Two opposed fingers centre and hold round steel blanks of 52 to 58 mm diameter in a parallel gripper. Design the finger; both are the same, and 1,600 are made a year. Datum: middle of the face that lies on the carrier; x away from the gripper's body, sizes in mm.

- Carrier: flat arm 20 wide. Two M6 countersunk screws at x ±15 enter the finger by 13. Two 4 mm dowels at x ±6 need 4 of depth.
- Work: its axis runs across the arm's width at x 12.5, midway between the two carriers.
- That midline is 60.5 from the carrier's face when closed and 70.5 when open. The fingers may not touch when closed.
- An open finger must leave at least 2 to the work.
- Grip: 405 N, on a band no longer than 25.
- Wet, gritty blanks, which must not be scratched by sharp edges.

Blanks of different size must sit on one centre line, so the finger has a V. At 110° it touches a 52 mm part with 2.7 mm of closing travel left, and clears a 58 mm part by 3.0 mm when open. The open tips stand only 2 × (70.5 − 49) = 43 mm apart, so no blank passes between them from the front: the gripper must go on and off along the blank's axis. Each flank presses with 405/(2 sin 55°) = 247 N.

The mouth is 50 mm wide and 13.5 mm deep. Its flat bottom stays clear of the work, so only the flanks locate. The finger reaches 49 mm from the carrier, which leaves 23 mm between the pair when closed.

The V's centre lies over the 45 mm back, so the grip presses the finger onto its carrier and the screws carry little. The 20 mm thickness matches the arm and keeps within the band; a 20 mm hole takes out 49 g.

Gritty work wears the V, so the steel is 42CrMo4, milled from plate, with the V induction hardened. Its edges are rounded to 1.5 mm to spare the work.

The part in FreeCAD (millimetres):

```python
"""Finger. Origin: the middle of the face that lies on the carrier."""

import math
import FreeCAD as App
import Part
from FreeCAD import Vector

PITCH = {2: 0.4, 3: 0.5, 4: 0.7, 5: 0.8, 6: 1.0}
DOWEL_SEAT = 5
DOWEL_PRESS = 0.02  # both dowels are pressed into the finger: their holes are reamed so much under size
EDGE, LEAD_IN = 0.5, 0.3  # chamfers on outer edges and shaft ends; in seats and dowel holes
DOWEL_D = 4
FINGER_X, FINGER_BACK, FINGER_T, FINGER_L, FINGER_REACH = 124, 45, 20, 70, 49
FINGER_HOLE, FINGER_HOLE_AT, FINGER_SCREW_PITCH = 20, 17, 30
V_ANGLE, V_MOUTH, V_DEPTH, V_FILLET, V_EDGE_R = 110, 50, 13.5, 6, 1.5
TIP_W, TIP_FILLET, THROAT_FILLET = 10.5, 1, 8
V_X = FINGER_X + (FINGER_L - FINGER_BACK) / 2
FINGER_SCREWS = (-FINGER_SCREW_PITCH / 2, FINGER_SCREW_PITCH / 2)
FINGER_THREAD = 15
FINGER_DOWELS = (-6, 6)


def hole(x, d, depth, lead=0):
    """The tools for a hole in the back at x, with a lead-in chamfer if it takes a sleeve, pin or shaft."""
    at, into = Vector(x, 0, 0), Vector(0, -1, 0)
    tools = [Part.makeCylinder(d / 2, depth, at, into)]
    if lead:
        tools.append(Part.makeCone(d / 2 + lead, d / 2, lead, at, into))
    return tools


def core_depth(m, thread):
    """A blind thread is drilled three pitches deeper."""
    return thread + 3 * PITCH[m]


def tapped(x, m, thread):
    return hole(x, m, thread) + hole(x, m - PITCH[m], core_depth(m, thread))


def finger_outline():
    """Corners (x, y, radius) of the finger, anticlockwise from the rear of its back; the V opens toward -y."""
    rear, back, v = -FINGER_BACK / 2, FINGER_BACK / 2, V_X - FINGER_X
    tip, face, rise = rear + FINGER_L, -FINGER_REACH, 1 / math.tan(math.radians(V_ANGLE / 2))
    root = V_MOUTH / 2 - V_DEPTH / rise
    return [(rear, 0, 0), (rear, face, TIP_FILLET), (v - V_MOUTH / 2, face, V_FILLET), (v - root, face + V_DEPTH, V_FILLET),
            (v + root, face + V_DEPTH, V_FILLET), (v + V_MOUTH / 2, face, V_FILLET), (tip, face, TIP_FILLET),
            (tip, face + TIP_W, TIP_FILLET), (back, face + TIP_W + (tip - back) * rise, THROAT_FILLET), (back, 0, 0)]


def rounded_wire(corners):
    """A wire through the corners (x, y, radius), rounded at all but its two ends."""
    points = [Vector(x, y, 0) for x, y, _ in corners]
    edges, start = [], points[0]
    for i in range(1, len(corners) - 1):
        corner, r = points[i], corners[i][2]
        if not r:
            edges.append(Part.LineSegment(start, corner).toShape())
            start = corner
            continue
        a = (points[i - 1] - corner).normalize()
        b = (points[i + 1] - corner).normalize()
        half = a.getAngle(b) / 2
        first = corner + a * (r / math.tan(half))
        last = corner + b * (r / math.tan(half))
        middle = corner + (a + b).normalize() * (r / math.sin(half) - r)
        edges.append(Part.LineSegment(start, first).toShape())
        edges.append(Part.Arc(first, middle, last).toShape())
        start = last
    edges.append(Part.LineSegment(start, points[-1]).toShape())
    return Part.Wire(edges)


outline = finger_outline()
profile = Part.Face(rounded_wire(outline + outline[:1]))
profile.translate(Vector(0, 0, -FINGER_T / 2))
finger = profile.extrude(Vector(0, 0, FINGER_T))
finger = finger.cut(Part.makeCylinder(FINGER_HOLE / 2, FINGER_T + 2, Vector(0, -FINGER_HOLE_AT, -FINGER_T / 2 - 1)))
rims = [e for e in finger.Edges if abs(abs(e.CenterOfMass.z) - FINGER_T / 2) < 1e-4]
finger = finger.makeChamfer(EDGE, rims)

# a rounded edge along the V spares the work
corners = outline[1:7]
v = rounded_wire(corners)
x, y, _ = corners[0]
r = V_EDGE_R
for way in (-1, 1):
    def at(dy, dz):
        return Vector(x, y + dy, way * (FINGER_T / 2 + dz))

    line = Part.makePolygon([at(0, -r), at(-r, -r), at(-r, r), at(r, r), at(r, 0)])
    middle = at(r - r * math.sqrt(0.5), -r + r * math.sqrt(0.5))
    arc = Part.Arc(at(r, 0), middle, at(0, -r)).toShape()
    section = Part.Wire(line.Edges + [arc])
    finger = finger.cut(v.makePipeShell([section], True, False))

# threads and dowel holes
tools = []
for x in FINGER_SCREWS:
    tools += tapped(x, 6, FINGER_THREAD)
for x in FINGER_DOWELS:
    tools += hole(x, DOWEL_D - DOWEL_PRESS, DOWEL_SEAT, LEAD_IN)
for tool in tools:
    finger = finger.cut(tool)

result = finger.removeSplitter()
Part.show(result)
```
